A robot's column has to turn a little more than once round, so its end stop must give way. A block with an upright finger slides on a level hardened rod, 30 mm in diameter and 330 long. You design the piece that holds the rod and takes the blow.

Datum is a milled pad on the iron base, 338 x 84 mm, long side across the robot. The rod lies 56 mm above it, along its middle. The sliding block is 50 mm long and wide, and its underside runs 30.3 mm up. It needs 86 mm of travel to each side, and beyond that a rubber ring, 50 across and 30 long, on the rod at each end. The column's stop lug sweeps past 86 mm above the pad; only the finger may stand higher.

The worst push is 65 kN, parallel to the rod, either way. The lug gives it to the finger, 86 to 110 mm above the pad. Yearly need: 300.

Travel, block and rings add up to 172 + 50 + 60 = 282 mm between the ends. I mill that as one open pocket in a steel bar of 330 x 76 x 80, which leaves two end cheeks of 24 mm on a floor of 30. The top stays 6 mm under the passing lug.

At rod height, 26 mm above the floor, the push alone would make 65,000 x 26 / (76 x 24^2 / 6) = 232 MPa at a cheek's root, or about 236 with the screw holes taken off, under the roughly 305 that normalised C45 yields at. But the lug strikes the finger about 98 mm up, 68 above the floor. That also tips the block, and the rod passes the tipping on to the cheeks. If one cheek takes it all, its root sees 236 x 68 / 26 = 617 MPa, twice what C45 bears. So the bar is 34CrNiMo6, bought quenched and tempered to a yield of at least 700 MPa, and milled in that state. One solid piece avoids a weld at that root.

The rod's holes are reamed to 29.96, so it is pressed in and needs no other fastening. Two 20 mm dowels in the underside carry the push into the base at 65,000 / (2 x 314) = 103 MPa. Their holes are 0.2 wider than the pins, so that the track drops onto both at once. Four M10 screws run down through the cheeks beside the rod, heads sunk.

The part in CadQuery (millimetres):

```python
"""Stop track, of 34CrNiMo6, quenched and tempered to a yield of at least 700 MPa. z = 0 is the pad's face."""

import cadquery as cq

RIGHT, LEFT = 1, -1
SIDES = (RIGHT, LEFT)
PRESS = 0.04  # the rod's holes are so much narrower than the rod
CLEARANCE = 11  # M10
POINT = 0.3  # a drill's point, in diameters
DOWELS = (20, 40)  # ISO 8734: diameter and length; half stands in each piece
DOWEL_PLAY = 0.2  # a dowel is pressed into one piece; the next also meets a spigot or a second dowel, and its hole is so much wider

TRACK, TRACK_FLOOR, TRACK_END = (330, 76, 80), 30, 24  # drag stop's track: long, wide, high
GUIDE_D = 30
GUIDE_Z = 56

TRACK_SINK = (17.5, 11)  # counterbore: diameter, depth

pin_d = DOWELS[0] + DOWEL_PLAY
pin_depth = DOWELS[1] / 2 + 1
track_pin = (
    cq.Workplane("XZ")
    .polyline([(0, -1), (pin_d / 2, -1), (pin_d / 2, pin_depth), (0, pin_depth + POINT * pin_d)])
    .close()
    .revolve(360, (0, 0), (0, 1))
)

track = (
    cq.Workplane("XY")
    .box(*TRACK, centered=(True, True, False))
    .cut(
        cq.Workplane("XY", origin=(0, 0, TRACK_FLOOR))
        .box(TRACK[0] - 2 * TRACK_END, TRACK[1] + 2, TRACK[2], centered=(True, True, False))
    )
    .copyWorkplane(cq.Workplane("XY", origin=(0, 0, TRACK[2])))
    .rarray(TRACK[0] - TRACK_END, 54, 2, 2)
    .cboreHole(CLEARANCE, *TRACK_SINK)
    .copyWorkplane(cq.Workplane("YZ", origin=(TRACK[0] / 2, 0, GUIDE_Z)))
    .hole(GUIDE_D - PRESS)
)
for s in SIDES:
    track = track.cut(track_pin.translate((s * 100, 0, 0)))

result = track
```
